Between a hand knob's screw and a steel brake jaw we need a small push piece. It turns with the knob, under about 900 N, against the jaw's flat back. The jaw tips by up to 3° as it opens.

When locked, the end of the knob's screw is 32 mm from the jaw. That end is flat, 6.2 in diameter, with a socket 4 mm wide and 8.5 deep. The way to the jaw is a plain 6.75 mm hole, and the piece must pass through it from outside. It mustn't score the jaw or stay behind when the knob is taken out. The yearly number is 25.

This piece rubs on steel under load, so it should be the softer partner and cheap to replace. Drawn brass rod suits that, and only its two ends need turning.

The body is 6 mm in diameter, which leaves about 0.4 mm all round in the 6.75 mm hole. It is 32 long from jaw to shoulder. A spigot of 3.9 mm, 8 long, goes into the knob's socket and is glued there, so the tip comes out with the knob. The socket is 0.5 mm deeper, and the shoulder takes the push: 900 N on about 16 mm² is 56 MPa.

The front edge has a 1 mm chamfer, which leaves a flat of 4 mm. Small means less friction torque as the knob turns, and the edge doesn't dig in when the jaw tips. The flat carries 900 / 12.6 = 71 MPa.

CAD program (CadQuery, mm):

```python
"""Clamp tip. Carries the knob's thrust to the jaw"""

import cadquery as cq

BRAKE_KNOB_R = 193
BRAKE_STEM = 25
BRAKE_TIP_D = 6
BRAKE_SPIGOT = 4
BRAKE_SOCKET = 8
JAW_PIVOT = (131.5, 6)
JAW_BOSS = 4.5
JAW_BACK = JAW_PIVOT[0] + JAW_BOSS
BRAKE_TIP_L = BRAKE_KNOB_R - BRAKE_STEM + BRAKE_SOCKET - JAW_BACK
LEAD_IN = 0.5


def turned(*steps):
    """Revolves a closed outline of (diameter, z) about Z."""
    return (
        cq.Workplane("XZ")
        .polyline([(d / 2, z) for d, z in steps])
        .close()
        .revolve(360, (0, 0), (0, 1))
    )


shoulder, spigot = BRAKE_TIP_L - BRAKE_SOCKET, BRAKE_SPIGOT - 0.1
result = turned(
    (0, 0), (BRAKE_TIP_D - 2, 0), (BRAKE_TIP_D, 1), (BRAKE_TIP_D, shoulder),
    (spigot, shoulder), (spigot, BRAKE_TIP_L - LEAD_IN), (spigot - 1, BRAKE_TIP_L), (0, BRAKE_TIP_L),
)
```
